A two-stage gearbox beside a truck's steered wheel needs its outer half, 120 a year, to hold the oil and one bearing. From the joint face and the wheel's axis, it must clear a 170 mm gear reaching 41 mm out, with a 54 mm hub and a shaft end reaching 61.5; a 162 mm gear on an axis 100 mm higher; and a 35 mm pinion reaching 22 mm on an axis 195 mm up. On the middle axis it holds a 6204 bearing from 46 to 60 mm out, with 0.2 mm of end float and about 3.5 kN on it; the mating steel plate is 188 wide and starts 94 mm below the wheel's axis, oil stands 30 mm above that axis, and this half must swing within 170 mm of a vertical axis 70 mm behind the joint.

I mill it from 6061-T6 plate in two set-ups; 120 a year doesn't pay for a casting pattern. The outline follows the steel plate, 188 wide and 341 high.

Two overlapping pockets of 87 mm radius and 45 deep clear the large gear by 2 mm all round and leave 7 mm side walls and a 7 mm floor. Hub and bearing reach deeper, so only there a 72 mm wide rib adds 16 mm to the 52 mm body. This leaves 5 mm over the hub without making the whole cover thicker. The bearing's seat is 60.2 deep, which gives the float.

Two 8 mm dowels set the bearing bore true to the other half, and six M8 screws close the joint. Three M10 x 1 holes serve for draining, filling and level. The level hole's lower edge lies 30 mm above the wheel's axis, so the oil sets its own height. The farthest corner swings at 154 mm.

The part in CadQuery (millimetres):

```python
"""Gear cover. z runs outward from the joint face; y is the height over the floor, with the wheel's axis at y = 115."""

import cadquery as cq

SIDES = (-1, 1)  # left and right of the middle
CLEAR = {3: 3.4, 4: 4.5, 5: 5.5, 6: 6.6, 8: 9, 10: 11}  # clearance holes, ISO 273
EDGE_BREAK = 0.3  # round the body's outer face
TYRE_D = 230
FAST = (1.5, 21, 106)
SLOW = (2, 17, 83)
AXLE_Z = TYRE_D / 2
LAY_Z = AXLE_Z + SLOW[0] * (SLOW[1] + SLOW[2]) / 2
MOTOR_Z = LAY_Z + FAST[0] * (FAST[1] + FAST[2]) / 2
LEG_GAP = 46
GEAR_LEG_T = 24
LEG_W = 188
LEG_LOW = 21
LEG_R = 25
END_FLOAT = 0.2  # in the layshaft's outer seat
SPLIT = LEG_GAP + GEAR_LEG_T  # from the vertical swing axis to the joint face
GEAR_ROOM_R, GEAR_ROOM, GEAR_COVER_T, GEAR_COVER_RIB, GEAR_COVER_TOP = 87, 45, 52, 16, 362
GEAR_COVER_SCREWS = [(s * x, z) for x, z in ((76, 41), (84, 164), (76, 342)) for s in SIDES]
GEAR_COVER_DOWELS = [(-80, 290), (80, 290)]
DRAIN_AT, LEVEL_AT, FILLER_AT = (0, 36), (55, 150), (50, 268)  # 0.42 l of oil reach the level plug's hole: the fast gear dips 11 mm
B6204 = (20, 47, 14)
SLOW_HUB_D = 54
LAY_HIGH = SPLIT + GEAR_ROOM + 1
GEAR_COVER_WELLS = [(AXLE_Z, GEAR_ROOM_R, GEAR_ROOM), (LAY_Z, GEAR_ROOM_R, GEAR_ROOM), (MOTOR_Z, 25, 26), (AXLE_Z, SLOW_HUB_D / 2 + 3, 63),
                    (LAY_Z, B6204[1] / 2, LAY_HIGH + B6204[2] - SPLIT + END_FLOAT), (LAY_Z, 20, LAY_HIGH + B6204[2] - SPLIT + 2)]  # height, radius, depth
GEAR_COVER_RIB_W = 72

cover = (
    cq.Workplane("XY", origin=(0, LEG_LOW, 0))
    .box(LEG_W, GEAR_COVER_TOP - LEG_LOW, GEAR_COVER_T, centered=(True, False, False))
    .edges("|Z")
    .fillet(LEG_R)
    .faces(">Z")
    .chamfer(EDGE_BREAK)
)
rib = (
    cq.Workplane("XY", origin=(0, (AXLE_Z + LAY_Z) / 2, GEAR_COVER_T))
    .slot2D(LAY_Z - AXLE_Z + GEAR_COVER_RIB_W, GEAR_COVER_RIB_W, 90)
    .extrude(GEAR_COVER_RIB)
)
cover = cover.union(rib)
for z, r, deep in GEAR_COVER_WELLS:
    cover = cover.cut(cq.Workplane("XY", origin=(0, z, 0)).circle(r).extrude(deep))
cover = (
    cover.faces(">Z")
    .workplane(origin=(0, 0, 0))
    .pushPoints(GEAR_COVER_SCREWS)
    .hole(CLEAR[8])
    .pushPoints(GEAR_COVER_DOWELS)
    .hole(8)
    .pushPoints([DRAIN_AT, LEVEL_AT, FILLER_AT])
    .hole(10)  # M10 x 1
)

result = cover
```
